The underside of a drone's left wing needs a smooth outer surface that is held by a root block, a rib and a foam core poured behind it, and meets the upper surface on the chord plane. From the mid-plane outward, the leading edge lies 63 mm ahead of the datum at 100 mm, then 18 and 118 mm behind it at 350 and 620 mm; the chord is 149, 112 and 62 mm there and the depth below the chord plane 7, 5 and 3 mm, and the tip is at 700 mm. Inboard, the surface ends at the body's curved side, about 49 mm out at the leading edge and 28 mm out at the trailing edge. A locking screw with a 5.7 mm head enters from below, 60 mm out and 50 mm ahead of the datum. Lift reaches 27 N on 0.068 m², the wing stands in full sun, and mass matters; 100 a year are needed without lay-up or injection moulds.

The pressure is only 27 / 0.068 = 400 Pa, and the foam behind the skin keeps it from buckling. So the skin can be very thin: formed ASA with a 0.5 mm wall. It weighs 0.068 m² x 0.5 mm x 1.07 g/cm³ = 36 g, and each further half millimetre would add as much again.

Forming needs one simple tool, and the shallow shape draws evenly. ASA stands sunlight, and paint covers it.

The edge is trimmed 0.09 mm short of the chord plane, which leaves a 0.18 mm glue line to the upper skin. At the trailing edge, the trim leaves about 0.3 mm of the wall. The root edge is trimmed to the body's curve with a 0.5 mm gap. One 6.2 mm hole lets the locking screw's head through to its seat in the root block.

CAD program (CadQuery, mm):

```python
"""Left lower wing skin."""

import math
import cadquery as cq

SEAM = 0.18
PITCH = 10.5  # nose up, on the ground
BODY_LENGTH = 664
DRAFT = 1.5
HULL = (  # y, half width, height, depth, fullness
    (0, 0, 0, 0, 2.1), (10, 13, 13, 16, 2.1), (40, 28, 29, 30, 2.2), (90, 43, 50, 44, 2.35), (150, 54, 68, 54, 2.45),
    (210, 58, 73, 53, 2.45), (270, 56, 68, 46, 2.5), (330, 49, 55, 38, 2.5), (365, 43, 46, 33, 2.45), (400, 37, 41, 28, 2.4),
    (450, 29, 36, 22, 2.3), (520, 21, 29, 19, 2.2), (590, 18, 22, 18, 2.1), (BODY_LENGTH, 17.3, 17.3, 17.3, 2))
WING_WALL = 0.5
SKIN_LAND = 0.4  # how much of the wall lies outside the chord plane at the trailing edge, before the seam is trimmed
WING_ROOT_GAP = 0.5  # between a skin's root edge and the body
WING_AT, WING_INCIDENCE, WING_DIHEDRAL = (0, 379, 14), 20, 2.2
WING = (  # x, leading edge, trailing edge, height, depth
    (20, -84, 80, 13.5, 7.5), (100, -63, 86, 12.5, 7), (200, -33, 103, 11.5, 6), (350, 18, 130, 9.5, 5), (500, 73, 157, 7, 4),
    (620, 118, 180, 5, 3), (680, 139, 191, 4, 2.4), (694, 145, 194, 3.2, 2), (700, 150, 195, 1, 1))
WING_PIN_AT = (330, 26)
WING_LOCK_X = 60
HEAD_SEAT = 6.2
WING_PLANE = (  # left chord plane, in the body
    cq.Location(WING_AT)
    * cq.Location((0, 0, 0), (1, 0, 0), PITCH - WING_INCIDENCE)
    * cq.Location((0, 0, 0), (0, 1, 0), -WING_DIHEDRAL))


def point(place, at):
    return (place * cq.Location(at)).toTuple()[0]


WING_LOCK = point(WING_PLANE.inverse, (WING_LOCK_X, *WING_PIN_AT))


def faired(rows, s, stretch=float):
    """The row at s, on curves that pass through the given rows and never overshoot them."""
    keys = [stretch(r[0]) for r in rows]
    k = min(max(sum(key <= stretch(s) for key in keys) - 1, 0), len(rows) - 2)
    h = keys[k + 1] - keys[k]
    t, out = (stretch(s) - keys[k]) / h, []
    for c in range(1, len(rows[0])):
        before, rate, after = [(rows[i + 1][c] - rows[i][c]) / (keys[i + 1] - keys[i]) for i in (max(k - 1, 0), k, min(k + 1, len(rows) - 2))]
        p, q = [2 * a * rate / (a + rate) if a * rate > 0 else 0 for a in (before, after)]
        if 0 <= t <= 1:
            out.append((1 + 2 * t) * (1 - t) ** 2 * rows[k][c] + t * (1 - t) ** 2 * h * p + t * t * (3 - 2 * t) * rows[k + 1][c] + t * t * (t - 1) * h * q)
        else:
            out.append(rows[k][c] + rate * h * t)
    return out


def steps(first, last, count):
    return [first + (last - first) * k / count for k in range(count + 1)]


def solve(f, low, high):
    """Where the rising function f passes zero."""
    for _ in range(16):
        low, high = ((low + high) / 2, high) if f((low + high) / 2) < 0 else (low, (low + high) / 2)
    return low


def closed(points, corners):
    """A curve through the points, and straight lines back through the corners."""
    curve = cq.Edge.makeSpline(points, parameters=[float(k) for k in range(len(points))])
    ends = [points[-1], *corners, points[0]]
    return cq.Wire.assembleEdges([curve, *[cq.Edge.makeLine(a, b) for a, b in zip(ends, ends[1:])]])


def rounded(angle, fullness):
    """A point of the unit section: fullness 2 is a circle, more is squarer."""
    c, s = math.cos(angle), math.sin(angle)
    r = (abs(c) ** fullness + abs(s) ** fullness) ** (-1 / fullness)
    return r * c, r * s


def hull_skin(y, angle):
    """The body's outer face at y, in the direction angle from +x."""
    half, height, depth, fullness = faired(HULL, y, math.sqrt)
    c, s = rounded(angle, fullness)
    z = s * (height if s > 0 else depth)
    lean = math.tan(math.radians(DRAFT)) * abs(z)
    return cq.Vector(c * (half - lean), y + lean * max(0, 1 - y / HULL[2][0]) ** 2, z)


def hull_normal(y, angle, d=0.001):
    along = hull_skin(y * (1 + d), angle) - hull_skin(y * (1 - d), angle)
    around = hull_skin(y, angle + d) - hull_skin(y, angle - d)
    return along.cross(around).normalized()


def hull_clearance(x, y, z):
    """How far a point lies outside the body."""
    half, height, depth, _ = faired(HULL, y, math.sqrt)
    angle = math.atan2(z / (height if z > 0 else depth), x / half)
    return (cq.Vector(x, y, z) - hull_skin(y, angle)).dot(hull_normal(y, angle))


def thickness_form(u):
    """NACA four-digit thickness, 1 at its highest."""
    return 2.969 * math.sqrt(u) - 1.26 * u - 3.516 * u ** 2 + 2.843 * u ** 3 - 1.036 * u ** 4


def skin_point(x, turn, offset=0.0):
    """The inner face of the skin, moved out by offset; turn runs from 0 at the leading edge to pi at the trailing edge."""
    nose, tail, _, depth = faired(WING, min(x, WING[-1][0]))
    rise = depth - WING_WALL

    def at(t):
        u = math.sin(t / 2) ** 2 if t < math.pi / 2 else 0.5 + (t - math.pi / 2) / math.pi
        return cq.Vector(
            x,
            nose + WING_WALL + (tail - nose - WING_WALL) * u,
            math.copysign(1, t) * rise * thickness_form(u) - (WING_WALL - SKIN_LAND) * u ** 4)

    along = (at(turn + 0.02) - at(turn - 0.02)).normalized()
    p = at(turn) + cq.Vector(0, -along.z, along.y) * offset
    return cq.Vector(p.x, p.y, -p.z)


def skin_half(offset, skirt, past=0.0):
    """The lower side of the wing as a solid, carried on across the chord plane by a drafted skirt."""
    sections, draft = [], math.tan(math.radians(2 * DRAFT))
    first, last = WING[0][0], WING[-1][0]
    stations = [last - (last - first) * (0.96 * t ** 2.2 + 0.04 * t) for t in steps(1, 0, 44)]
    for x in (first - past, *stations[1:-1], last + past):
        arc = [skin_point(x, t, offset) for t in steps(0, math.pi, 16)]
        corners = [cq.Vector(x, arc[-1].y + skirt, skirt), cq.Vector(x, arc[0].y - draft * skirt, skirt)]
        sections.append(closed(arc, corners))
    return cq.Solid.makeLoft(sections)


def root_line():
    """Where the skin ends at the body, seen square to its chord plane."""
    line = []
    for turn in (0, *steps(0.45, 2.95, 12), math.pi):
        clear = lambda x: min(hull_clearance(*point(WING_PLANE, skin_point(x, turn, wall))) for wall in (0, WING_WALL))
        x = solve(lambda x: clear(x) - WING_ROOT_GAP, WING[0][0], 90)
        line.append((x, skin_point(x, turn, WING_WALL).y))
    beyond = lambda end, inner: (1.5 * end[0] - 0.5 * inner[0], 1.5 * end[1] - 0.5 * inner[1])
    return [beyond(line[0], line[1]), *line, beyond(line[-1], line[-2])]


line = root_line()
(front_x, front), (rear_x, rear) = line[0], line[-1]

above_seam = (
    cq.Workplane("XY")
    .box(800, 400, 20, centered=(False, True, False))
    .translate((0, 50, -SEAM / 2))
)
root = (
    cq.Workplane("XY")
    .spline(line)
    .lineTo(rear_x, rear + 40)
    .lineTo(0, rear + 40)
    .lineTo(0, front - 40)
    .lineTo(front_x, front - 40)
    .close()
    .extrude(30, both=True)
)
lock_hole = (
    cq.Workplane("XY")
    .moveTo(*WING_LOCK[:2])
    .circle(HEAD_SEAT / 2)
    .extrude(30, both=True)
)

panel = (
    cq.Workplane(obj=skin_half(WING_WALL, 2.0))
    .cut(cq.Workplane(obj=skin_half(0.0, 4.0, 0.5)))
    .cut(above_seam)
    .cut(root)
    .cut(lock_hole)
)

result = panel
```
